One of these sits on each end of a toy's crankshaft, where it swings a leg and lifts a drumstick. From the part's inner face, the 3 mm shaft reaches 4.7 mm in, with a flat 1.1 mm from its axis; the two flats share a plane. The leg's eye, 3.2 mm wide with a 4.25 mm hole, is centred 7.9 mm out and must circle at 2.5 mm radius, the two legs half a turn apart. A nylon pushrod, 3.2 mm thick from the inner face outward, stands over the shaft on a foot of 1.68 mm radius. It must rise 2.8 mm twice a turn, alternately on the two sides, and its guide begins 8.2 mm above the axis. The shaft gives up to 44 mN·m, the eye up to 42 N; make 200,000 a year, all alike.

Cam and crank pin are one acetal moulding, which slides well on nylon and fixes their timing for good.

The cam is 3.4 mm thick, with a base circle of 4.6 mm radius and two lobes reaching 7.4, under the guide at 8.2. The lobes lie 45° from the pin. Turned end for end on the other shaft end, the same piece has its pin opposite and its lobes a quarter turn away, so the strokes alternate. Flanks of 7 mm radius keep the pressure angle near asin(3.92 / 8.68) = 27°, so the rod doesn't jam.

The pin is 4.1 mm across. At the cam's face it sees 42 × 4.5 / 6.77 = 28 MPa, under half of acetal's yield, and the hub beside it helps. The bore is a blind D, 0.04 mm tight on the shaft. The mould is gated on the pin's free end, where nothing runs.

The part in CadQuery (millimetres):

```python
"""Crank disc. A cam of two lobes with the crank pin on +x. The flat in its bore lies square to the pin, so that the two discs stand half a turn apart."""

import math
import cadquery as cq

DRAFT = 1.0
CRANKSHAFT_D = 3
CRANKSHAFT_L = 50
CRANK_FLAT = 1.1
TIGHT = 0.04
DISC_X, DISC_T, CAM_R, CAM_LIFT, CAM_PHASE = 20.3, 3.4, 4.6, 2.8, 45
CAM_NOSE, CAM_FLANK, CAM_BLEND = 1.5, 7, 40  # radii of nose and flank, and the bearing at which they meet; the pressure angle stays under 28 degrees
THROW, CRANK_PIN_D, CRANK_PIN_X = 2.5, 4.1, 28.2
EYE_T = 3.2


def polar(r, degrees, centre=(0, 0)):
    return centre[0] + r * math.cos(math.radians(degrees)), centre[1] + r * math.sin(math.radians(degrees))


def bore(d, length, lead=0.3):
    """A hole with a lead-in chamfer where it starts."""
    r = d / 2
    return (
        cq.Workplane("XZ")
        .polyline([(0, -0.5), (r + lead, -0.5), (r + lead, 0), (r, lead), (r, length), (0, length)])
        .close()
        .revolve(360, (0, 0, 0), (0, 1, 0))
    )


def cam_flank_centre():
    return polar(CAM_NOSE - CAM_FLANK, CAM_BLEND, (CAM_R + CAM_LIFT - CAM_NOSE, 0))


flank = [polar(CAM_FLANK, bearing, cam_flank_centre()) for bearing in (CAM_BLEND, 70, 100)]
other = [(x, -y) for x, y in flank]
lobe = (
    cq.Workplane("XY")
    .moveTo(*other[0])
    .threePointArc((CAM_R + CAM_LIFT, 0), flank[0])
    .threePointArc(flank[1], flank[2])
    .lineTo(*other[2])
    .threePointArc(other[1], other[0])
    .close()
    .extrude(DISC_T)
)
disc = cq.Workplane("XY").circle(CAM_R).extrude(DISC_T)
for turn in (0, 180):
    disc = disc.union(lobe.rotate((0, 0, 0), (0, 0, 1), CAM_PHASE + turn))

end, r, depth = CRANK_PIN_X + EYE_T / 2 - DISC_X, CRANK_PIN_D / 2, CRANKSHAFT_L / 2 + 0.2 - DISC_X
top = cq.Workplane("XY", origin=(0, 0, DISC_T))
pin = top.center(THROW, 0).circle(r).extrude(end - DISC_T).faces(">Z").chamfer(0.3)
boss = top.circle((CRANKSHAFT_D + 2.8) / 2).extrude(depth + 0.9 - DISC_T, taper=DRAFT)
above_flat = (
    cq.Workplane("XY")
    .box(20, 20, 20, centered=(True, False, True))
    .translate((0, TIGHT / 2 - CRANK_FLAT, 0))
)

result = disc.union(pin).union(boss).cut(bore(CRANKSHAFT_D - TIGHT, depth).intersect(above_flat))
```
